The nose of a free-flooding underwater vehicle is a smooth skin in two halves, joined on the vertical centre plane. This is the starboard half. Datum: nose tip on the hull's axis, x aft, y to starboard, z up.

- At x 600 mm it runs flush into a hull tube 340 mm outside and 330 mm inside.
- A ring of 164.8 mm radius is bonded into its last 12 mm.
- A 10 mm shaft for a bow plane comes out sideways at x 462, z +22. Bushes on an inner frame carry it, not the skin.
- Water fills the nose at launch and must leave it on lifting; air must get out at the top.
- Speed is up to 2 m/s, in lakes and the sea.
- Three a year, plus as many port halves. One tool should serve both.

Water stands on both sides of this skin, so it needs stiffness for handling and no strength against depth. ABS sheet, thermoformed to a 5 mm wall, gives that and meets the hull tube's 330 mm bore. Half a body of revolution has no undercut and lifts straight off its form. The port half is the same surface, so one form makes both; only the trimming and drilling differ.

The outline passes radius 54 at x 18, 118 at x 108 and 160 at x 340, then runs out parallel at 170, so there is no corner where it meets the tube.

The shaft's hole is 11 mm, 0.5 mm clear all round, because the bushes inside do the carrying. Two 16 mm drains at x 380 and 550 sit 20 mm off the centre plane, which leaves 12 mm of sheet between hole and seam. A 35 × 20 mm vent near the aft edge, high on the shoulder, lets out all the air but a shallow pocket under the crown.

CAD program (FreeCAD, mm):

```python
"""Starboard nose shell."""

import FreeCAD as App
import Part
from FreeCAD import Vector

HULL_R = 170
NOSE_END = 600
NOSE_ROWS = [(0, 0), (18, 54), (52, 88), (108, 118), (200, 142), (340, 160), (NOSE_END, HULL_R)]
WALL = 5
BOND = 0.15
NOSE_VENT = (545, 580)
VENT_W = 20
VENT_Y = 60
VENT_CORNER = 4
NOSE_DRAINS = (380, 550)
DRAIN_D = 16
DRAIN_Y = 20
BOW_X = 462
BOW_Z = 22
STOCK_D = 10
UP = Vector(0, 0, 1)
AFT = Vector(1, 0, 0)
STARBOARD = Vector(0, 1, 0)
FUZZ = 1e-7  # tolerance of the cuts


def spline(points, start, end):
    """A cubic with continuous curvature through the points, by chord length, with the given end derivatives."""
    spans = [(b - a).Length for a, b in zip(points, points[1:])]
    slopes, factors = [start], [0]
    for i in range(1, len(points) - 1):
        h0, h1 = spans[i - 1], spans[i]
        pull = (points[i] - points[i - 1]) * (3 * h1 / h0) + (points[i + 1] - points[i]) * (3 * h0 / h1)
        pivot = 2 * (h0 + h1) - h1 * factors[i - 1]
        factors.append(h0 / pivot)
        slopes.append((pull - slopes[i - 1] * h1) * (1 / pivot))
    slopes.append(end)
    for i in range(len(points) - 2, 0, -1):
        slopes[i] = slopes[i] - slopes[i + 1] * factors[i]

    # One pole for each inner point, two for each end
    poles, knots = [points[0], points[0] + start * (spans[0] / 3)], [0.0]
    for i in range(1, len(points) - 1):
        h0, h1 = spans[i - 1], spans[i]
        bend = (points[i + 1] - points[i]) * (6 / h1**2) - (slopes[i] * 4 + slopes[i + 1] * 2) * (1 / h1)
        poles.append(points[i] + slopes[i] * ((h1 - h0) / 3) - bend * (h0 * h1 / 6))
    poles += [points[-1] - end * (spans[-1] / 3), points[-1]]
    for h in spans:
        knots.append(knots[-1] + h)
    mults = [4] + [1] * (len(points) - 2) + [4]
    curve = Part.BSplineCurve()
    curve.buildFromPolesMultsKnots(poles, mults, knots, False, 3)
    return curve.toShape()


def drill(at, along, d, depth):
    """A drill that runs 0.5 past both ends of its hole."""
    return Part.makeCylinder(d / 2, depth + 1, at - along * 0.5, along)


def plan(span, width, corner, y=0):
    """An opening in the deck, seen from above."""
    x0, x1 = span[0] + corner, span[1] - corner
    y0, y1 = y - width / 2 + corner, y + width / 2 - corner
    return Part.Face(Part.Wire([
        Part.makeCircle(corner, Vector(x1, y1, 0), UP, 0, 90),
        Part.makeLine(Vector(x1, y1 + corner, 0), Vector(x0, y1 + corner, 0)),
        Part.makeCircle(corner, Vector(x0, y1, 0), UP, 90, 180),
        Part.makeLine(Vector(x0 - corner, y1, 0), Vector(x0 - corner, y0, 0)),
        Part.makeCircle(corner, Vector(x0, y0, 0), UP, 180, 270),
        Part.makeLine(Vector(x0, y0 - corner, 0), Vector(x1, y0 - corner, 0)),
        Part.makeCircle(corner, Vector(x1, y0, 0), UP, 270, 360),
        Part.makeLine(Vector(x1 + corner, y0, 0), Vector(x1 + corner, y1, 0)),
    ]))


# Half the long section, on XZ below the axis
rows = [Vector(x, 0, -r) for x, r in NOSE_ROWS]
nose = spline(rows, -UP, AFT)
skin = []
for k in range(25):
    u = nose.getParameterByLength(nose.Length * k / 24)
    skin.append(nose.valueAt(u) + nose.tangentAt(u).cross(STARBOARD * WALL))
inner = spline(skin, -UP, AFT)
section = Part.Face(Part.Wire([
    nose,
    Part.makeLine(rows[-1], skin[-1]),
    inner,
    Part.makeLine(skin[0], rows[0]),
]))

# The bond gap at the aft rim
gap = Part.makeBox(10, 20, HULL_R + 20, Vector(NOSE_END - BOND, -10, -HULL_R - 10))
section = section.cut([gap], FUZZ).Faces[0]
half = section.revolve(Vector(0, 0, 0), AFT, 180)

vent = plan(NOSE_VENT, VENT_W, VENT_CORNER, VENT_Y).extrude(UP * HULL_R)
half = half.cut([vent], FUZZ)

holes = [drill(Vector(BOW_X, HULL_R, BOW_Z), -STARBOARD, STOCK_D + 1, 14)]
holes += [drill(Vector(x, DRAIN_Y, -HULL_R), UP, DRAIN_D, 22) for x in NOSE_DRAINS]

result = half.cut(holes, FUZZ).removeSplitter()
Part.show(result)
```
